Please design the face of a small humanoid robot: white, with two lit eyes, and able to survive falls of a 1.6 kg machine. One is needed a year.

Use the neck axis as datum, with height 0 on the deck's top and y positive to the rear.

The neck servo stands inside the head. Its case is 21 mm wide, starts 10.5 mm ahead of the axis, and runs from height 4.25 to 34.75. A bracket on top of it ends in an upright flange whose front face is at y -7; the flange is 11 mm wide, with two 2.2 mm holes at x ±2.8, height 41.8. The mask hangs from this flange alone.

Each eye is a round lens, 6.4 mm across and 5.4 mm long, with a 3 mm lamp pushed in from behind (flange 3.8 mm). The head turns 90° each way and must not touch the deck.

Two small screws carry everything, so the mask should be light. It is a 1.6 mm shell of white ABS, 47 mm wide, printed face up with the supports inside, then polished.

The chin stays 1 mm above the deck, which lets the head turn freely. The crown reaches 50.5 mm, over the bracket. A solid block behind the forehead meets the flange at y -7. It has two 1.6 mm pilots, 6.8 mm deep, for tapping screws from behind.

The lenses sit in 6.6 mm bores at x ±13.5, height 25. The bores run right through their seats into the hollow, where the lamps go in. No shoulder stops a lens, so it is glued in with its back flush with the seat's rear end, at y -11. The bores break out through the slanted sides of the face. There they get a rounded 6.2 mm mouth, so that no knife edge is left.

A square step behind the chin fills the throat. Behind it the shell is cut out to leave 0.4 mm round the servo.

CAD program (build123d, mm):

```python
"""Mask."""

import math
from build123d import *

M2_CORE = 1.6
SERVO_W = 21
SERVO_NEAR = 10.5
MASK_WALL = 1.6
MASK_ROWS = ((-18.5, 16.3, 12.3, 46, 46.3), (-4, 23.6, 17, 46.2, 50.5), (1, 23.6, 17.3, 46, 50.5))  # y, half width at brow and jaw, height of brow and crown
JAW_Z, CHIN_Z = 5.5, 1
THROAT, THROAT_AT = (22, 3.5, 5), (0, -14.5, 1.8)  # a square step behind the chin: its size, and its lower front edge
FACE_FRONT, FACE_R, FACE_LEAN, MASK_BLEND = 17.5, 55, 2, 0.8
EYE_X, EYE_Z, EYE_D, EYE_RING_D = 13.5, 25, 6.4, 8
EYE_MOUTH, EYE_MOUTH_R = 6.2, 3  # where a lens's seat runs out through the side facet it has a round mouth with blunt edges
LENS_L = 5.4
LENS_BACK = 11
NECK_FLANGE_Y = 7
NECK_FLANGE_W = 11
NECK_SCREW = (2.8, 41.8)
MASK_PILOT_DEPTH = 6.8
BOTTOM = (Align.CENTER, Align.CENTER, Align.MIN)
TOP = (Align.CENTER, Align.CENTER, Align.MAX)


def sin(degrees):
    return math.sin(math.radians(degrees))


def cos(degrees):
    return math.cos(math.radians(degrees))


def tan(degrees):
    return math.tan(math.radians(degrees))


def pair(x, y):
    return [(-x, y), (x, y)]


def mask_body(inset):
    """A keystone with a pointed chin and a domed crown, bowed across the face."""
    sections = []
    for k, (y, brow, jaw, brow_z, crown_z) in enumerate(MASK_ROWS):
        y, brow, jaw = y + (1 if inset and k == 2 else 0), brow - inset * 1.1, jaw - inset * 1.1
        arc = Edge.make_three_point_arc((brow, y, brow_z - inset), (0, y, crown_z - inset), (-brow, y, brow_z - inset))
        chin = [(-brow, y, brow_z - inset), (-jaw, y, JAW_Z + inset * 0.7), (0, y, CHIN_Z + inset), (jaw, y, JAW_Z + inset * 0.7), (brow, y, brow_z - inset)]
        sections.append(Wire([arc, *Wire.make_polygon(chin, close=False).edges()]))
    bow = Solid.make_cylinder(FACE_R - inset, 80, Plane((0, FACE_R - FACE_FRONT - 10 * tan(FACE_LEAN), -10), z_dir=(0, sin(FACE_LEAN), cos(FACE_LEAN))))
    return Solid.make_loft(sections, ruled=True) & bow


body, hollow = mask_body(0), mask_body(MASK_WALL)
with BuildPart() as skin:
    add(body)
    fillet([e for e in skin.edges() if e.center().Y < MASK_ROWS[1][0] - 0.1], MASK_BLEND)
eyes = [Location((x, -LENS_BACK, EYE_Z), (90, 0, 0)) for x in (-EYE_X, EYE_X)]
with BuildPart() as room:
    add(hollow)
    with Locations(*eyes):  # seats of the lenses
        Cylinder(EYE_D / 2 + 1.3, 10, align=BOTTOM, mode=Mode.SUBTRACT)
    with Locations((0, -NECK_FLANGE_Y, NECK_SCREW[1] - 3)):  # block for the bracket's screws
        Box(NECK_FLANGE_W, 20, 12, align=(Align.CENTER, Align.MAX, Align.MIN), mode=Mode.SUBTRACT)
with BuildPart() as mask:
    add(skin.part)
    add(room.part, mode=Mode.SUBTRACT)
    with Locations(THROAT_AT):
        Box(*THROAT, align=(Align.CENTER, Align.MIN, Align.MIN))
    with Locations((0, -SERVO_NEAR - 0.4, 0)):  # the servo stands in the open throat
        Box(SERVO_W + 0.8, 20, 12, align=(Align.CENTER, Align.MIN, Align.MIN), mode=Mode.SUBTRACT)
    with Locations(*eyes):
        Cylinder(EYE_D / 2 + 0.1, 10, align=BOTTOM, mode=Mode.SUBTRACT)
        Cylinder(2.1, 8, align=TOP, mode=Mode.SUBTRACT)  # way for the lamp
    for s in (1, -1):  # the seats' mouths in the side facets
        with BuildSketch(Plane.YZ.offset(s * EYE_X)):
            with Locations((-LENS_BACK, EYE_Z)):
                RectangleRounded(2 * LENS_L, EYE_MOUTH, EYE_MOUTH_R, align=(Align.MAX, Align.CENTER))
        extrude(amount=s * EYE_D, mode=Mode.SUBTRACT)
    with Locations(*[eye * Pos(0, 0, 2.6) for eye in eyes]):
        Cone(EYE_D / 2, EYE_RING_D / 2 + 0.6, 4, align=BOTTOM, mode=Mode.SUBTRACT)
    with Locations(*[Location((x, -NECK_FLANGE_Y, z), (90, 0, 0)) for x, z in pair(*NECK_SCREW)]):
        Cylinder(M2_CORE / 2, MASK_PILOT_DEPTH, align=BOTTOM, mode=Mode.SUBTRACT)  # pilots for two tapping screws

result = mask.part
```
